- Hides and protects the -x half of a gripper from knocks and carton dust. Datum: the gripper's centre, with z = 0 at the cup lips.
- Aluminium cup plate below: 469 x 173 mm, 14 mm corners, top at z 57. A lid on it reaches z 59, and the lid's own screw heads, 7.6 mm wide, reach z 61.2: at (-54, ±20), (-65, ±80), (-135, ±80), (-205, ±80) and (-227, ±35.5).
- Aluminium top plate: 136 mm square, 10.5 mm corners, z 118 to 128. It stays uncovered and flush.
- M4 button-head screws from above, heads 7.6 mm: at (-19.5, ±76.5) onto the lid, and at (-227.5, ±81) onto the plate.
- A second cover meets it at x = 0.
- It must come off toward -x with the gripper on the arm.
- Inside: a block at x -84 to -109, y ±24, up to z 79.
- 10 to 50 °C.
- Room: x to -245, y ±97, z up to 128.
- 200 a year, at moderate cost.

The shape is large, thin and curved. At 200 a year a mould for ABS still pays, because printing each shell costs more than its share of the tool.

Moulding sets the form. The wall is 2.5 mm throughout, the sides lean 10 degrees and the end wall 3, so the shell leaves its mould. Ribs and boss walls are 1.5 mm, thin enough not to sink the outer face. The roof falls at 23 degrees toward the end, since little stands underneath.

Screws sit at the bottom of wells and clamp 2 mm of plastic on the lid and 3.5 mm on the plate. Between the two pairs, 208 mm apart, ABS outgrows aluminium by 208 x 40 x 67 millionths = 0.56 mm from 10 to 50 °C. The holes are 5 mm for M4, which gives 0.5 mm each way on the lid; on the plate the 8.5 mm wells stop the 7.6 mm heads after 0.45 mm. Toward the middle the second cover stops this one after 0.15 mm, half the gap between them, so 0.15 + 0.45 = 0.6 mm is free for growth. Fitted at 20 °C and warmed to 50 °C, the cover outgrows the aluminium by 227 x 30 x 67 millionths = 0.46 mm between the plate's screws and that gap, so there is room. The opening clears the top plate by 0.3 mm.

To come off, the cover slides 34 mm toward -x and is then lifted over the lid's screw heads, which stand in the way of its long bosses.

CAD program (CadQuery, mm):

```python
"""Zone 1 cover, over the gripper's -x half.

The hood, apron, cowl and window belong to zone 2's cover, the second one, and are not built here.
"""

import math
import cadquery as cq

LEAD = 0.5  # lead-in at seats and pilots
PLATE_Z = 57
LID_T = 2
DECK_Z = PLATE_Z + LID_T
COVER_X, COVER_Y, SKIRT_Z, TOP_Z, SEAM = 238.5, 91, 52.5, 128, 0.3
SHOULDER_X, SLOPE, LEAN = 83, 23.2, 10
SHOULDER_R, EDGE_R, CORNER_R, TIP_R = 40, 10, 17, 2
WALL, COVER_RIB_W, COVER_RIB_Y, COVER_RIB_H, RIB_NOSE, TIE_W, RIM_X, ROOT_R = 2.5, 1.5, 60, 5, 30, 2.2, 32, 0.8
DRAFT, RIB_DRAFT = 3, 0.5  # on upright walls, and on ribs and screw wells
SEAM_SCREW, SCALLOP_D, WELL_R = (19.5, 76.5), 10, 0.5
SEAM_SEAT_Z, COVER_HOLE = DECK_Z + 2, 5  # the holes let the covers grow with heat
CORNER_SCREW, CORNER_BORE, CORNER_SEAT_Z = (227.5, 81), 8.5, 60.5
HOOD_X = 211.5
TOP_W = 136
SUPPORT_XY = 57.5
TOP_R = TOP_W / 2 - SUPPORT_XY
TOP_T = 10
SIDES = (-1, 1)


def sin(degrees):
    return math.sin(math.radians(degrees))


def cos(degrees):
    return math.cos(math.radians(degrees))


def tan(degrees):
    return math.tan(math.radians(degrees))


def slope_z(x, wall=0):
    return TOP_Z - (x - SHOULDER_X) * tan(SLOPE) - wall / cos(SLOPE)


def side_y(z, wall=0):
    return COVER_Y - (z - SKIRT_Z) * tan(LEAN) - wall / cos(LEAN)


COVER_BOSSES = [(SEAM_SCREW, SCALLOP_D, DECK_Z, SEAM_SEAT_Z), (CORNER_SCREW, CORNER_BORE, PLATE_Z, CORNER_SEAT_Z)]  # place, well, foot, screw seat


def leaning_walls(low, wall):
    high = TOP_Z + WALL
    return (
        cq.Workplane("YZ")
        .polyline([(-side_y(low, wall), low), (side_y(low, wall), low), (side_y(high, wall), high), (-side_y(high, wall), high)])
        .close()
    )


def side_block(points):
    """A side view, extruded across the whole width of the cover."""
    return cq.Workplane("XZ", origin=(0, 2 * COVER_Y, 0)).polyline(points).close().extrude(4 * COVER_Y)


def roof(wall):
    """Flat top, shoulder and slope, with the round edges along both sides."""
    low, far = SKIRT_Z - 3 * EDGE_R, COVER_X + 2 * EDGE_R
    return (
        side_block([(0, low), (far, low), (far, slope_z(far, wall)), (SHOULDER_X - wall * tan(SLOPE / 2), TOP_Z - wall), (0, TOP_Z - wall)])
        .faces(">Z").edges(">X").fillet(SHOULDER_R - wall)
        .intersect(leaning_walls(low, wall).extrude(far))
        .edges().filter(lambda e: e.BoundingBox().xlen > 1 and e.Center().z > SKIRT_Z)
        .fillet(EDGE_R - wall)
    )


def cover_body(wall):
    """The outside of a cover, or with a wall the room in it."""
    low, high = SKIRT_Z - wall, TOP_Z + 2 * WALL

    def end_x(z):
        return COVER_X - wall - (z - SKIRT_Z) * tan(DRAFT)

    return (
        leaning_walls(low, wall).extrude(COVER_X + WALL)
        .intersect(side_block([(0, low - WALL), (end_x(low - WALL), low - WALL), (end_x(high), high), (0, high)]))
        .faces(">X").edges("not |Y").fillet(CORNER_R - wall)
        .intersect(roof(wall))
        .faces(">X").edges(">Z").fillet(max(TIP_R - wall, ROOT_R))
    )


def both_sides(x, y, z):
    return cq.Workplane(origin=(0, 0, z)).pushPoints([(x, s * y) for s in SIDES])


def flared(places, d, height):
    """Round bosses or wells that widen upward."""
    cone = cq.Solid.makeCone(d / 2, d / 2 + height * tan(RIB_DRAFT), height)
    return places.eachpoint(cone, True)


def cover_fittings():
    # Screw bosses, ribs and the rim round the top plate
    rim = SEAM + COVER_RIB_W
    slope = cq.Plane(origin=(SHOULDER_X, COVER_RIB_Y, TOP_Z), xDir=(cos(SLOPE), 0, -sin(SLOPE)), normal=(sin(SLOPE), 0, cos(SLOPE)))
    fittings = (
        cq.Workplane(slope)
        .rect((HOOD_X - SHOULDER_X) / cos(SLOPE), COVER_RIB_W, centered=(False, True))
        .extrude(-WALL - COVER_RIB_H, taper=2 * RIB_DRAFT)
        .mirror("XZ", union=True)
    )
    # the ribs' upper ends run out, so that the core draws
    drop = 20
    fittings = fittings.cut(
        side_block([(SHOULDER_X, TOP_Z), (SHOULDER_X + drop * tan(RIB_NOSE), TOP_Z - drop), (SHOULDER_X - drop, TOP_Z - drop), (SHOULDER_X - drop, TOP_Z)])
    )
    for (x, y), d, foot, _ in COVER_BOSSES:
        fittings = fittings.union(flared(both_sides(x, y, foot), d + 2 * COVER_RIB_W, TOP_Z - foot))

    edge = TOP_W / 2 + rim
    top_rim = (
        cq.Workplane(origin=(0, 0, TOP_Z))
        .moveTo(RIM_X, -edge)
        .lineTo(SUPPORT_XY, -edge)
        .tangentArcPoint((edge, -SUPPORT_XY), relative=False)
        .lineTo(edge, SUPPORT_XY)
        .tangentArcPoint((SUPPORT_XY, edge), relative=False)
        .lineTo(RIM_X, edge)
        .close()
        .extrude(-WALL - COVER_RIB_H, taper=RIB_DRAFT)
    )
    # ties each long boss to the side wall
    ties = (
        both_sides(SEAM_SCREW[0], COVER_Y, TOP_Z)
        .rect(TIE_W, 2 * (COVER_Y - SEAM_SCREW[1]))
        .extrude(DECK_Z + WALL - TOP_Z, taper=RIB_DRAFT)
    )
    return fittings.union(top_rim).union(ties).intersect(cover_body(WALL / 2))


def cover_outside():
    """All that shows of a cover, with the wells of its screws; it is drawn toward +x."""
    outside = cover_body(0)
    for (x, y), d, foot, seat in COVER_BOSSES:
        outside = outside.cut(flared(both_sides(x, y, seat), d, TOP_Z - foot))

        def on_well(edge):
            p = edge.positionAt(0.5)
            off_well = math.hypot(p.x - x, abs(p.y) - y) - d / 2 - (p.z - seat) * tan(RIB_DRAFT)
            return edge.geomType() != "LINE" and p.z > seat + LEAD and abs(off_well) < 1e-3

        outside = outside.edges().filter(on_well).fillet(WELL_R)
    return outside.cut(cq.Workplane().box(SEAM, 4 * COVER_Y, 4 * TOP_Z))


def cover():
    room = cover_body(WALL).cut(cover_fittings())
    opening = (
        cq.Workplane(origin=(0, 0, TOP_Z))
        .placeSketch(cq.Sketch().rect(TOP_W + 2 * SEAM, TOP_W + 2 * SEAM).vertices().fillet(TOP_R + SEAM))
        .extrude(-TOP_T, taper=-RIB_DRAFT)
    )
    shell = cover_outside().cut(room).cut(opening)
    for (x, y), _, foot, seat in COVER_BOSSES:
        shell = shell.cut(both_sides(x, y, seat).circle(COVER_HOLE / 2).extrude(foot - seat))
    return shell


result = cover().mirror("YZ")
```
